Used test cells drop down a steel waste well. Its front is still open toward the drives, and this piece closes it. Sizes are in mm leftward from the well's right wall (outer face), rearward from the inner face of its front return, and up from its lower edge.
- The return, 1.5 steel, covers 3 to 23 and is the only place to join to.
- The front runs straight to 85 and must then turn 54° to the rear, along the deck's opening.
- It meets the left wall's front edge at 113 to 114.5, 37.5 back.
- Height to close: 78.
- A 6 mm drain hose enters at 69, 12 up, in a snap-in grommet for a 9 mm hole and a 1.5 mm panel.
- Load: falling cells of 3.4 g.
- Wet with plasma and disinfectant; 150 a year.

Closing a well of 1.5 mm steel calls for the same sheet: it welds to the return without trouble, and it is the panel thickness that the hose's grommet wants. The blank is laser cut with its 9 mm hose hole, then folded once.

The straight part overlaps the return on the inside by 18 mm, which gives room for spot welds. With the return in front of the joint, liquid running down the inner face isn't led straight out toward the drives.

After the 54° bend, with an inner radius of 1.5 mm, a 44 mm leg reaches to within 1 mm of the left wall's front edge. It ends there without a second flange, so the fold stays simple. Strength doesn't matter with cells of a few grams.

Paint follows the welding, so that it covers the weld marks and the joint's edges as well. It doesn't get in between the lapped sheets, though, where plasma and disinfectant would rust the bare steel. The leg's end also leaves a slit of about 0.4 mm at the left wall, through which they could seep toward the drives. So once the paint is hard, a bead of neutral-cure silicone goes round all four edges of the lap and down the whole slit. Outside it is wiped flush, so that the well still passes through the deck's opening.

The model, in CadQuery:

```python
"""Liner front, in the machine's axes: x to the right, y to the rear, z up. The brief's datum lies at x = 244, y = 33, z = 76."""

import math
import cadquery as cq

BASE_T, BASE_R = 1.5, 1.5
HOSE_GROMMET_D = 9
DECK_Z = 156
POCKETS = 10
STEP = 360 / POCKETS
READER_ANGLE = STEP
WELL_FRONT = 31
WELL_CORNER = (158, 70)
LINER_LOW = 76
LINER_RIGHT, LINER_DIAGONAL, LINER_HOSE = 244, 44, (175, 88)  # right wall's outer face, leg after the bend, hose hole (x, z)

LINER_FRONT = WELL_FRONT + 0.5 + BASE_T

bend, top = WELL_CORNER[0] + 1, DECK_Z - 2
right = LINER_RIGHT - 5
angle = 90 - READER_ANGLE
inner, outer = BASE_R, BASE_R + BASE_T


def rim(radius, degrees):
    """The point (x, y) on the bend's arc, that many degrees after the bend starts."""
    a = math.radians(degrees)
    return bend - radius * math.sin(a), LINER_FRONT + outer - radius * math.cos(a)


leg_x = -LINER_DIAGONAL * math.cos(math.radians(angle))
leg_y = LINER_DIAGONAL * math.sin(math.radians(angle))
inner_end = rim(inner, angle)

# after painting, silicone seals the lap and the 0.4 slit at the leg's end
wall = (
    cq.Workplane("XY", origin=(0, 0, LINER_LOW))
    .moveTo(right, LINER_FRONT)
    .lineTo(*rim(outer, 0))
    .threePointArc(rim(outer, angle / 2), rim(outer, angle))
    .line(leg_x, leg_y)
    .lineTo(inner_end[0] + leg_x, inner_end[1] + leg_y)
    .lineTo(*inner_end)
    .threePointArc(rim(inner, angle / 2), rim(inner, 0))
    .lineTo(right, LINER_FRONT + BASE_T)
    .close()
    .extrude(top - LINER_LOW)
)

hose_hole = (
    cq.Workplane("XZ", origin=(0, LINER_FRONT, 0))
    .center(*LINER_HOSE)
    .circle(HOSE_GROMMET_D / 2)
    .extrude(-BASE_T)
)

result = wall.cut(hose_hole)
```
